The wearer changes a prosthetic hook with the free hand, holding the smooth plastic tube at its mouth while the thumb presses a latch. A band there should give the fingers some grip.

- Tube: 58 mm outside diameter; x runs rearward from its mouth.
- Cover at least the first 30 mm, as far round as the latch allows.
- Keep clear of the thumb's hollow, 20 mm in diameter, centred at x = 5.
- A splint passes about 3 mm above the tube, so stay under 2 mm thick.
- It gets dirty, and must peel off and be replaced by hand.
- Twenty are needed a year.

Cloth tape with an adhesive back does the job: it is rough to the fingers, only 0.5 mm thick under the splint, and costs a few cuts. It is cut flat and wound on.

The band is 37 mm wide and runs 305° round the tube. The remaining 55° are a gap of about 28 mm, which leaves the 20 mm thumb hollow open. A full ring would cover the latch.

At the rear edge a tag stands out, 5 mm long and about 11 mm wide. The woven edges are cut plain.

The part in build123d (millimetres):

```python
"""Front wrap."""

import math
from build123d import *

BLACK_D = 58
TAPE_T = 0.5
WRAP_W, WRAP_TAG, WRAP_ARC = 37, (5, 22), 305  # the tag: how far it stands out, and over how many degrees; woven edges are cut plain


def corner_edges(corners, closed=True):
    """Lines through corners (coordinates, then a radius), joined by tangent arcs."""
    points, stations = [Vector(*corner[:-1]) for corner in corners], []
    for k, (point, corner) in enumerate(zip(points, corners)):
        if not corner[-1]:
            stations.append((point, None, point))
            continue
        back, on = (points[k - 1] - point).normalized(), (points[(k + 1) % len(points)] - point).normalized()
        half = math.radians(back.get_angle(on)) / 2
        leg = corner[-1] / math.tan(half)
        stations.append((point + back * leg, point + (back + on).normalized() * corner[-1] * (1 / math.sin(half) - 1), point + on * leg))
    edges = []
    for k, (start, middle, end) in enumerate(stations):
        if k or closed:
            edges.append(Edge.make_line(stations[k - 1][2], start))
        if middle is not None:
            edges.append(Edge.make_three_point_arc(start, middle, end))
    return edges


def outline(corners):
    face = Face(Wire(corner_edges(corners)))
    return face if face.normal_at().Z > 0 else -face


def oblong(x0, x1, y0, y1, radius=0):
    return outline([(x0, y0, radius), (x1, y0, radius), (x1, y1, radius), (x0, y1, radius)])


def tape(radius, x0, x1, arc):
    revolve(Rot(90 - arc / 2, 0, 0) * oblong(x0, x1, radius, radius + TAPE_T), Axis.X, arc)


with BuildPart() as wrap:
    tape(BLACK_D / 2, 0, WRAP_W, WRAP_ARC)
    tape(BLACK_D / 2, WRAP_W, WRAP_W + WRAP_TAG[0], WRAP_TAG[1])

result = wrap.part
```
